- Carries and insulates a solenoid winding of 1,365 turns of 0.4 mm wire, and holds its two terminals.
- Datum: coil axis, z 0 at the coil's inner end.
- A tube of 23 passes through the middle.
- Steel parts enclose it: a washer from z 0 to 3, 41 across, and a can with bore 41 and its floor at z 48. Resin must flow between winding and can.
- The can is open at the top, 24 wide, up to z 24.
- Terminals: flat tangs 0.8 x 3, pushed in along the axis at x ±9, 23.5 above the axis. They end at z 1.8 and must hold while the wire is soldered to them.
- The inner end of the wire has to reach a terminal without crossing the layers.
- Hot resin is moulded round it; the insulation is class H.
- Yearly need 6,000, two per valve.

Soldering, hot resin and class H rule out common nylons, so I mould it in PPS-GF40.

It is 44.8 mm long, 0.2 mm less than the space between washer and can. The hub is 25.8 mm and the cheeks 38.5 mm across, which leaves 1.25 mm for resin. The winding space is about 41.8 x 6.35 mm, or 265 mm². The copper takes 172 mm², a fill of 0.65, so the wire must be laid turn by turn.

The bore is 23.2 mm in the middle and opens by 0.6 degrees a side towards both ends, so two core pins can draw. The cheeks lean 2 degrees for the side cores.

The inner cheek is thicker, 1.8 mm, and runs out through the can's opening as a terminal board. Two pockets, 2.92 mm wide for the 3 mm tangs, grip them over 3 mm of depth. A groove in this cheek leads the inner wire end outward. A small flat on the rim leaves room for the gate's stub.

The model, in CadQuery:

```python
"""Bobbin."""

import math
import cadquery as cq

COIL_L = 50
COIL_BORE = 23.2
CAN_T = 2
YOKE_T = 3
TIGHT = 0.08
BOBBIN_T = 1.2
BOBBIN_HUB = 25.8
BOBBIN_PLAY = 0.2
GATE_FLAT = 19
WINDING_D = 38.5
BOBBIN_L, CHEEK = COIL_L - CAN_T - YOKE_T - BOBBIN_PLAY, YOKE_T + 1.8  # the near cheek carries the terminals
LUG_W = 4
LUG_H = 5.5
LUG_AT = 1.8
LEAD_X = 5.5
BLADE_T = 0.8
BLADE_PITCH = 18
TANG_H = 23.5
TANG_W = 3


def tan(angle):
    return math.tan(math.radians(angle))


def turned(points):
    return cq.Workplane("XZ").polyline(points).close().revolve(360, (0, 0, 0), (0, 1, 0))


def bobbin_room():
    """What the winding fills; the cheeks have 2 degrees of draft for the side cores."""
    near, far = CHEEK, YOKE_T + BOBBIN_L - BOBBIN_T
    lean = (WINDING_D - BOBBIN_HUB) / 2 * tan(2)
    return turned([(BOBBIN_HUB / 2, near + lean), (WINDING_D / 2, near), (WINDING_D / 2, far), (BOBBIN_HUB / 2, far - lean)])


bobbin = cq.Workplane("XY", origin=(0, 0, YOKE_T)).circle(WINDING_D / 2).extrude(BOBBIN_L)

# the terminal board stands out through the can's slot
board_w, board_h = BLADE_PITCH + LUG_W + 1, TANG_H + LUG_H / 2
board_top = board_w / 2 - board_h / tan(89)
board = (
    cq.Workplane("XY", origin=(0, 0, YOKE_T))
    .polyline([(-board_w / 2, 0), (board_w / 2, 0), (board_top, board_h), (-board_top, board_h)])
    .close()
    .extrude(CHEEK - YOKE_T)
)
bobbin = bobbin.union(board).cut(bobbin_room())

# pockets for the blades' tangs
tangs = cq.Workplane("XY", origin=(0, TANG_H, LUG_AT)).rarray(BLADE_PITCH, 1, 2, 1)
bobbin = bobbin.union(tangs.rect(LUG_W, LUG_H).extrude(YOKE_T - LUG_AT))
bobbin = bobbin.cut(tangs.rect(BLADE_T, TANG_W - TIGHT).extrude(CHEEK - LUG_AT))

# the start lead climbs in this groove, clear of the layers
groove = cq.Solid.makeCone(
    1 / 2, 1.4 / 2, TANG_H - LUG_H,
    pnt=cq.Vector(LEAD_X, BOBBIN_HUB / 2 - 0.8, CHEEK), dir=cq.Vector(0, 1, 0),
)
bobbin = bobbin.cut(cq.Workplane(obj=groove))

# a flat for the gate's stub
bobbin = bobbin.cut(
    cq.Workplane("XY", origin=(GATE_FLAT, 0, 0)).box(WINDING_D, WINDING_D, COIL_L, centered=(False, True, False))
)

# the bore widens from the middle to both ends
bore_end = (COIL_BORE + BOBBIN_L * tan(0.6)) / 2
bore = turned([
    (0, YOKE_T),
    (bore_end, YOKE_T),
    (COIL_BORE / 2, YOKE_T + BOBBIN_L / 2),
    (bore_end, YOKE_T + BOBBIN_L),
    (0, YOKE_T + BOBBIN_L),
])

result = bobbin.cut(bore)
```
